We need the shaft that carries a bronze worm wheel and passes its torque to a limiter, while a 16 mm feed screw runs freely through its middle.

Positions are from the wheel's mid-plane, positive toward the limiter:
- worm wheel: bore 27 mm, from −7 to 15; it is fitted from the positive end and must be located at −7
- bearings 6805 (25 × 37 × 7): from −38 to −31 and from 24 to 31
- torque limiter: bore 24 mm, from 40 to 60, with a radial M6 set screw at 50
- fixed 31 mm bores surround the shaft outside both bearings

The limiter slips at 3.5 N m, which puts about 175 N on the teeth. Speed is 155 rpm, in grease. One bearing should have slight end play. Make 40 a year.

Wheel, second bearing and limiter are fitted from the limiter's end, so their seats step down that way: 27.04 mm for the wheel, 25.01 for the bearing and 23.98 for the limiter. The wheel is pressed on with 0.04 mm of interference, up to a 31 mm collar at −7. A 28.5 mm shoulder locates the first bearing, which goes on from the other end. The shoulder at the second stops 0.2 mm short, which gives the end play.

The 17 mm bore leaves 0.5 mm all round the feed screw. That makes the shaft a tube, and its thinnest place is under the set screw. I keep the flat there only 0.5 mm deep and 12 mm long, so 3 mm of wall remain. Torsion is slight: taken as a 23 × 17 mm tube, 3.5 N m gives about 2 MPa.

C45 bar suits this without hardening. It is turned and drilled, milled for the flat, and ground on its seats, because the fits are in hundredths.

The part in CadQuery (millimetres):

```python
"""Wheel shaft."""

import cadquery as cq

LEAD_IN = 0.5
SEAT_FIT = 0.01
BEAM_L = 3500
STUB_D = 16
HUB_BEARING = (25, 37, 7)
END_T = 15
BOX_L = 75
FLANGE_T = 14
FLANGE_SPIGOT = 6
HUB_SEAT = 61
BOX_X = BEAM_L / 2 + END_T + FLANGE_T
WORM_AT = 37  # along the housing
WHEEL_FACE = 14
WHEEL_BORE = 27
WHEEL_FIT = 0.04
HUB_SEAT_D, SHOULDER_D, END_PLAY = HUB_BEARING[0] + SEAT_FIT, 28.5, 0.2  # in and against the inner ring of a 6805
LIMITER_X = BOX_X + BOX_L + 2
LIMITER_HUB = 20
LIMITER_BORE = 24
HUB_FLAT = 0.5
HUB_END = LIMITER_X + LIMITER_HUB - BOX_X - WORM_AT
HUB_START, HUB_BORE = FLANGE_SPIGOT - WORM_AT - HUB_BEARING[2] - 1, STUB_D + 1
HUB_STEPS = [(HUB_SEAT_D, FLANGE_SPIGOT - WORM_AT), (SHOULDER_D, -WHEEL_FACE), (WHEEL_BORE + 4, -WHEEL_FACE / 2), (WHEEL_BORE + WHEEL_FIT, HUB_SEAT - WORM_AT - END_PLAY),
             (HUB_SEAT_D, HUB_SEAT + HUB_BEARING[2] - WORM_AT + 1), (LIMITER_BORE - 0.02, HUB_END)]
FLAT_AT, FLAT_L = HUB_END - LIMITER_HUB / 2, 12


def stepped(start, steps, inside=False, edge=LEAD_IN):
    """Half the outline of a shaft or bore from (diameter, end) steps, with a chamfer on each standing corner."""
    side, points = (-1 if inside else 1), []
    for k, (d, end) in enumerate(steps):
        r = d / 2
        before = min(edge, side * (d - steps[k - 1][0]) / 4) if k else edge
        after = min(edge, side * (d - steps[k + 1][0]) / 4) if k + 1 < len(steps) else edge
        points += [(r - side * before, start), (r, start + before)] if before > 0 else [(r, start)]
        points += [(r, end - after), (r - side * after, end)] if after > 0 else [(r, end)]
        start = end
    return points


def revolved(outside, inside):
    """A solid of revolution about z from its outer and inner half outlines, both listed upward."""
    return (
        cq.Workplane("XZ")
        .polyline(outside + inside[::-1])
        .close()
        .revolve(360, (0, 0, 0), (0, 1, 0))
    )


# Hollow, for the feed screw to pass through; the worm wheel is pressed on against its collar
shaft = revolved(stepped(HUB_START, HUB_STEPS), stepped(HUB_START, [(HUB_BORE, HUB_END)], inside=True))
flat = (
    cq.Workplane("XY")
    .box(LIMITER_BORE, LIMITER_BORE, FLAT_L, centered=(False, True, True))
    .translate((LIMITER_BORE / 2 - HUB_FLAT, 0, FLAT_AT))
)

result = shaft.cut(flat)
```
